- Closes a servo motor's back and carries its rear bearing and encoder. 100,000 a year, IP67.
- Datum: shaft axis; joint face z = 0, rearward positive.
- Motor body: cross of two 60 x 40 bars, bore 54 H7, M3 threads at (16, 26.5) and quarter turns.
- Bearing 26 x 8 from z = -4.5, floating, 130 N radial; spring and shim behind it, 1.6 together.
- Encoder, 44 across: face z = 7, register 18 H8, three M2.5 at radius 18.7 (60, 180, 300°), pin 2 at radius 19.5 (240°).
- Cover: face z = 20, M2.5 at (-15.5, 26) and quarter turns, O-ring 50 x 1.5.
- Cable cap: face x = 31; M2.5 at (y, z) = (11.3, 15.9) and (-6.3, 4.7); peg 1.6 at (11.3, 12.6); plug 10.5 x 3.3 passes at (2.5, 11.3).
- Earth terminal: M3 at radius 20.1, 120°, facing forward.

So many faces on one small piece suit a die casting in A380, machined where something seats, seals or is screwed down. The outside has 1.1° of draft, the cored pockets 2.5°.

A 5 mm spigot centres the housing in the 54 bore. Its groove, 1.2 deep, squeezes a 1.5 cord by a fifth. The bearing seat is turned on the same side as the spigot, so the two run true. Its boss is 32 outside, which leaves 3 mm round the bearing.

The web behind is only 2.5 thick, too thin for screws. Three ribs of 5 mm give the encoder's threads their depth, and one of 6 mm takes the earth screw on a bare spot face.

The joint screws' heads sink into corner pockets 4.5 deep, clear of the cover. The cover's groove is 1.15 deep and squeezes its cord by 23%. A 13 x 6 window lets the plug through with room for a lining.

The part in CadQuery (millimetres):

```python
"""Rear housing."""

import math
import cadquery as cq

FRAME, FLAT, EDGE_R, ROOT_R = 60, 40, 2, 3
SEAM = 82
REAR_L = 20
REAR = SEAM + REAR_L
OUTER_DRAFT = 1.1
INNER_DRAFT = 2.5
LEAD_IN = 0.5
PLAY = 0.02
CAST_R = 0.8
GROOVE_W = 2.1
GROOVE_DEPTH = 1.2
STATOR_D = 54
REAR_OD = 26
REAR_W = 8
REAR_Z = 77.5
WAVE_H = 1.4
SHIM_T = 0.2
REAR_SEAT = REAR_Z + REAR_W + WAVE_H + SHIM_T
SPIGOT_L, SPIGOT_ID, SPIGOT_GROOVE_Z, BOSS_D = 5, 48.5, 1.7, 32
WEB_Z, FLOOR_Z, FLOOR_HOLE_D, CHAMBER_D, RIB_Z, REAR_RIB_W = 86.5, 89, 18, 48.4, 79.5, 5
LOBE_CORE_D, LOBE_CORE_L = 4, 11.5  # cored holes ahead of the cover's screws
TIE_SCREW, TIE_SEAT, TIE_POCKET_X, TIE_POCKET_Y, TIE_POCKET_R = (16, 26.5), 97.5, 12.8, 20.6, 28
COVER_SCREW = (-15.5, 26)
COVER_RING_D, COVER_GROOVE_W, COVER_GROOVE_DEPTH = 50, 2, 1.15  # squeezes the cord by 15 to 30%
PAD_H, PAD_W = 1, 26
EARTH_R = 20.1
EARTH_ANGLE = 120
EARTH_RIB_W = 6
EARTH_FACE_D, EARTH_FACE_Z = 7.5, 80.5  # spot face, masked and bare
COVER_CORNER_R = 0.8
ENCODER_SCREW_R = 18.7
ENCODER_ANGLES = (60, 180, 300)
PIN_R = 19.5
PIN_ANGLES = (120, 240)
PIN_D = 2
PIN_PLAY = 0.05
PIN_HOLE_L = 1.5
SIGNAL_CAP_Y = 2.5
SIGNAL_CAP_Z = 92.3
SIGNAL_SCREWS = ((8.8, 5.6), (-8.8, -5.6))
SIGNAL_WINDOW = (13, 6, 2)
SIGNAL_WINDOW_Y = 1
SIGNAL_WINDOW_L = 9.8
CAP_PEG = (8.8, 2.3)
CAP_PEG_HOLE = (1.9, 2.6)
SCREWS = {2: (0.4, 4, 1.6, 2.4), 2.5: (0.45, 5, 2.1, 2.9), 3: (0.5, 5.6, 2.4, 3.4)}
COVER_TAP = (2.5, 6, 7)
ENCODER_TAP, EARTH_TAP, SIGNAL_CAP_TAP = (2.5, 6.2, 7.2), (3, 5.8, 7), (2.5, 4.8, 5.8)


def polar(r, angle):
    return r * math.cos(math.radians(angle)), r * math.sin(math.radians(angle))


def slope(angle):
    return math.tan(math.radians(angle))


def pinwheel(x, y):
    return [(x, y), (-y, x), (-x, -y), (y, -x)]


def tap_drill(thread):
    return round(thread - (0.7 if thread == 4 else SCREWS[thread][0]), 2)


ENCODER_SCREWS = [polar(ENCODER_SCREW_R, a) for a in ENCODER_ANGLES]
TIE_SCREWS, COVER_SCREWS = pinwheel(*TIE_SCREW), pinwheel(*COVER_SCREW)
EARTH_SCREW = polar(EARTH_R, EARTH_ANGLE)
ENCODER_PINS = [polar(PIN_R, a) for a in PIN_ANGLES]


def section(*points):
    """Half section through (radius, z) points, to be revolved about Z."""
    return cq.Workplane("XZ").polyline(points).close()


def ring_section(bore, outside, z0, z1):
    return section((bore / 2, z0), (outside / 2, z0), (outside / 2, z1), (bore / 2, z1))


def tapped_holes(places, thread, length, depth):
    """Blind tapped holes that run down from the points of a workplane and end in the drill's point."""
    core = tap_drill(thread) / 2
    profile = section((0, 0), (thread / 2, 0), (thread / 2, -length), (core, -length), (core, -depth), (0, -depth - core * slope(20)))
    hole = profile.revolve().val()
    return places.eachpoint(lambda loc: hole.moved(loc), True)


def frame_outline():
    """The body's section: a square with a relief in each corner for the mounting screws."""
    return (
        cq.Sketch()
        .rect(FRAME, FLAT)
        .rect(FLAT, FRAME)
        .clean()
        .vertices(">X or <X or >Y or <Y")
        .fillet(EDGE_R)
        .reset()
        .vertices(cq.selectors.BoxSelector((-FLAT / 2 - 1, -FLAT / 2 - 1, -1), (FLAT / 2 + 1, FLAT / 2 + 1, 1)))
        .fillet(ROOT_R)
        .reset()
    )


def tie_pocket(grow):
    """Room for the head of one of the four screws that tie the housings together."""
    return (
        cq.Sketch()
        .push([(TIE_POCKET_X - grow + 6, TIE_POCKET_Y - grow + 6)])
        .rect(12, 12)
        .reset()
        .circle(TIE_POCKET_R - grow, mode="s")
        .vertices(cq.selectors.BoxSelector((0, 0, -1), (20, 26, 1)))
        .fillet(COVER_CORNER_R)
        .reset()
    )


def cored_pockets(inner, outer, ribs, mouth, floor):
    """The room between two radii, parted by ribs (angle: width), with draft and a rounded floor."""
    mouths = cq.Sketch().circle(outer).circle(inner, mode="s")
    for angle, width in ribs.items():
        mouths = mouths.push([polar((outer + 1) / 2, angle)]).rect(outer + 1, width, angle=angle, mode="s").reset()
    mouths = mouths.clean().vertices().fillet(1.8).reset()
    return (
        cq.Workplane("XY", origin=(0, 0, mouth))
        .placeSketch(mouths)
        .extrude(floor - mouth, taper=INNER_DRAFT)
        .faces(">Z")
        .edges()
        .fillet(CAST_R)
    )


def rear_housing_body():
    """Drafted body, cap pad, spigot stock and cored pockets; z = 0 is the seam."""
    web, rib = WEB_Z - SEAM, RIB_Z - SEAM
    body = cq.Workplane("XY").placeSketch(frame_outline()).extrude(REAR_L, taper=OUTER_DRAFT)
    pad = (
        cq.Workplane("XY")
        .center(FRAME / 2, SIGNAL_CAP_Y)
        .rect(2 * PAD_H + 1.3, PAD_W)
        .extrude(REAR_L, taper=OUTER_DRAFT)
    )
    body = body.union(pad)
    widen = (REAR - TIE_SEAT) * slope(INNER_DRAFT)
    pocket = (
        cq.Workplane("XY", origin=(0, 0, TIE_SEAT - SEAM))
        .placeSketch(tie_pocket(0), tie_pocket(widen).moved(cq.Location((0, 0, REAR - TIE_SEAT))))
        .loft()
    )
    for quarter in range(4):
        body = body.cut(pocket.rotate((0, 0, 0), (0, 0, 1), 90 * quarter))

    # Spigot and bearing boss, with the ribs between them that take the encoder and earth screws
    body = body.union(ring_section(0, STATOR_D - PLAY, -SPIGOT_L, 0).revolve())
    taper = (rib + SPIGOT_L) * slope(INNER_DRAFT)
    body = body.cut(
        section((BOSS_D / 2 - taper, -SPIGOT_L), (SPIGOT_ID / 2 + taper, -SPIGOT_L), (SPIGOT_ID / 2, rib), (BOSS_D / 2, rib)).revolve()
    )
    ribs = {EARTH_ANGLE: EARTH_RIB_W, **dict.fromkeys(ENCODER_ANGLES, REAR_RIB_W)}
    body = body.cut(cored_pockets(BOSS_D / 2 + 0.1, SPIGOT_ID / 2 - 0.1, ribs, rib, web))
    body = body.cut(
        cq.Workplane("XY").pushPoints(COVER_SCREWS).circle(LOBE_CORE_D / 2).extrude(LOBE_CORE_L, taper=INNER_DRAFT)
    )

    # Encoder chamber
    floor_r = CHAMBER_D / 2 - (REAR - FLOOR_Z) * slope(INNER_DRAFT)
    chamber = section((0, FLOOR_Z - SEAM), (floor_r, FLOOR_Z - SEAM), (CHAMBER_D / 2, REAR_L), (0, REAR_L)).revolve()
    return body.cut(chamber.faces("<Z").edges().fillet(CAST_R))


spigot_r, seat_z, floor, c = (STATOR_D - PLAY) / 2, REAR_SEAT - SEAM, FLOOR_Z - SEAM, LEAD_IN
housing = rear_housing_body()
housing = housing.cut(
    section((spigot_r - c, -SPIGOT_L), (spigot_r + 1, -SPIGOT_L), (spigot_r + 1, c - SPIGOT_L), (spigot_r, c - SPIGOT_L)).revolve()
)
housing = housing.cut(
    ring_section(STATOR_D - 2 * GROOVE_DEPTH, STATOR_D, -SPIGOT_GROOVE_Z - GROOVE_W, -SPIGOT_GROOVE_Z).revolve()
)

# Bearing seat, and the register for the encoder body
housing = housing.cut(section(
    (0, -SPIGOT_L), (REAR_OD / 2 + c, -SPIGOT_L), (REAR_OD / 2, c - SPIGOT_L), (REAR_OD / 2, seat_z), (FLOOR_HOLE_D / 2, seat_z),
    (FLOOR_HOLE_D / 2, floor - 0.3), (FLOOR_HOLE_D / 2 + 0.3, floor), (0, floor)).revolve())
housing = housing.cut(
    ring_section(COVER_RING_D, COVER_RING_D + 2 * COVER_GROOVE_W, REAR_L - COVER_GROOVE_DEPTH, REAR_L).revolve()
)

housing = housing.cut(cq.Workplane("XY").pushPoints(TIE_SCREWS).circle(SCREWS[3][3] / 2).extrude(REAR_L))
housing = housing.cut(
    tapped_holes(cq.Workplane("XY", origin=(0, 0, REAR_L)).pushPoints(COVER_SCREWS), *COVER_TAP)
)
housing = housing.cut(
    tapped_holes(cq.Workplane("XY", origin=(0, 0, floor)).pushPoints(ENCODER_SCREWS), *ENCODER_TAP)
)
housing = housing.cut(
    cq.Workplane("XY", origin=(*ENCODER_PINS[-1], floor)).circle(PIN_D / 2 + PIN_PLAY).extrude(-PIN_HOLE_L)
)

earth_face = cq.Plane((*EARTH_SCREW, EARTH_FACE_Z - SEAM), (1, 0, 0), (0, 0, -1))
housing = housing.cut(cq.Workplane(earth_face).circle(EARTH_FACE_D / 2).extrude(SPIGOT_L))
housing = housing.cut(tapped_holes(cq.Workplane(earth_face).pushPoints([(0, 0)]), *EARTH_TAP))

signal_face = cq.Plane((FRAME / 2 + PAD_H, SIGNAL_CAP_Y, SIGNAL_CAP_Z - SEAM), (0, 1, 0), (1, 0, 0))
housing = housing.cut(cq.Workplane(signal_face).rect(2 * PAD_W, 2 * REAR_L).extrude(PAD_H))
housing = housing.cut(tapped_holes(cq.Workplane(signal_face).pushPoints(SIGNAL_SCREWS), *SIGNAL_CAP_TAP))
housing = housing.cut(
    cq.Workplane(signal_face).pushPoints([CAP_PEG]).circle(CAP_PEG_HOLE[0] / 2).extrude(-CAP_PEG_HOLE[1])
)
signal_window = (
    cq.Workplane(signal_face)
    .center(0, SIGNAL_WINDOW_Y)
    .rect(SIGNAL_WINDOW[0], SIGNAL_WINDOW[1])
    .extrude(-SIGNAL_WINDOW_L)
    .edges("|X")
    .fillet(SIGNAL_WINDOW[2])
)
housing = housing.cut(signal_window)

result = housing
```
